- Joins an air cylinder to the plate-built head of a clamp. 1,500 a year.
- Datum: rod axis, and the face that meets the head.
- Head side: two guide plates, 20 mm apart, 68 mm wide. Between them the space is free up to 19 mm from the face, except for a 28 mm wide lane on the axis.
- Posts of 10 mm cross that space at 25 mm either side of the axis, 9.5 mm from the face. They must locate the cylinder.
- Cylinder side: a block of 76 × 42 mm, drawn up by four M5 tie rods at (±32.5, ±15).
- A 27.96 mm bush, 15.8 mm long, centres the two. The block takes 8 mm of it; the 16 mm rod passes through.
- Thrust on the cylinder: 1,434 N away from the head, 1,273 N toward it.
- Low mass is wanted.

The thrust has to leave the cylinder through two posts. I give the flange two tongues, each 20 mm wide and 18.6 mm long, that reach between the guide plates. They are 20.04 mm thick, so the plates pinch them when the head is screwed up. Holes reamed to 10.03 mm take the posts and set the cylinder's place.

Each post carries 717 N on about 200 mm² of tongue, under 4 MPa. Aluminium is therefore ample and keeps the mass down. The piece is milled from flat bar in three holdings, with no casting die to pay for.

The plate is 10 mm thick. The tie rods screw straight into it, so no nuts stand in the head's way. From the cylinder side, a 28 mm seat 8 mm deep centres the bush. The 2 mm left in front has a 19 mm hole, which clears the rod and keeps the bush in.

The model, in build123d:

```python
"""Flange. z = 0 is the face toward the head."""

from build123d import *

UP = (Align.CENTER, Align.CENTER, Align.MIN)
DOWN = (Align.CENTER, Align.CENTER, Align.MAX)
LEAD_IN = 0.5
NECK_W = 68
CORE_T = 6
CENTRE_T = 8
CORE_Z = CENTRE_T / 2 + CORE_T
MOUNT_X = 25
TONGUE_POSTS = [(-MOUNT_X, 9.5), (MOUNT_X, 9.5)]
POST_D = 10
POST_FIT = POST_D + 0.03  # reamed in the tongues and the guide plates, so that these two posts dowel the cylinder to the head
TONGUE_L = 19
ROOM_W = 28
BLOCK_W, BLOCK_T = 76, 42
FLANGE_L = 10
TONGUE_W, TONGUE_T, TONGUE_H = (NECK_W - ROOM_W) / 2, 2 * CORE_Z + 0.04, TONGUE_L - 0.4  # the guide plates pinch the tongues
TONGUES = [(way * (ROOM_W + TONGUE_W) / 2, 0) for way in (1, -1)]
TIE_D = 5
TIES = [(sx * 32.5, sy * 15) for sx, sy in ((1, 1), (-1, 1), (-1, -1), (1, -1))]
ROD_ROOM = 19
BUSH_D = 28
BUSH_SEAT = 8


def rims(part, radius, z):
    """The round edges of that radius at that height."""
    return [e for e in part.edges().filter_by(GeomType.CIRCLE) if abs(e.radius - radius) < 1e-3 and abs(e.arc_center.Z - z) < 1e-3 and abs(e.normal().Z) > 0.99]


with BuildPart() as flange:
    Box(BLOCK_W, BLOCK_T, FLANGE_L, align=DOWN)
    with Locations(*TONGUES):  # two tongues fill the space between the guide plates
        Box(TONGUE_W, TONGUE_T, TONGUE_H, align=UP)
    with Locations(*[Location((x, TONGUE_T / 2, y), (-90, 0, 0)) for x, y in TONGUE_POSTS]):
        CounterSinkHole(POST_FIT / 2, POST_FIT / 2 + LEAD_IN, counter_sink_angle=90)
    with Locations(Location((0, 0, -FLANGE_L), (180, 0, 0))):
        CounterBoreHole(ROD_ROOM / 2, BUSH_D / 2, BUSH_SEAT, FLANGE_L)
    with Locations(*TIES):
        Hole(TIE_D / 2)
    chamfer(rims(flange, BUSH_D / 2, -FLANGE_L), LEAD_IN)

result = flange.part
```
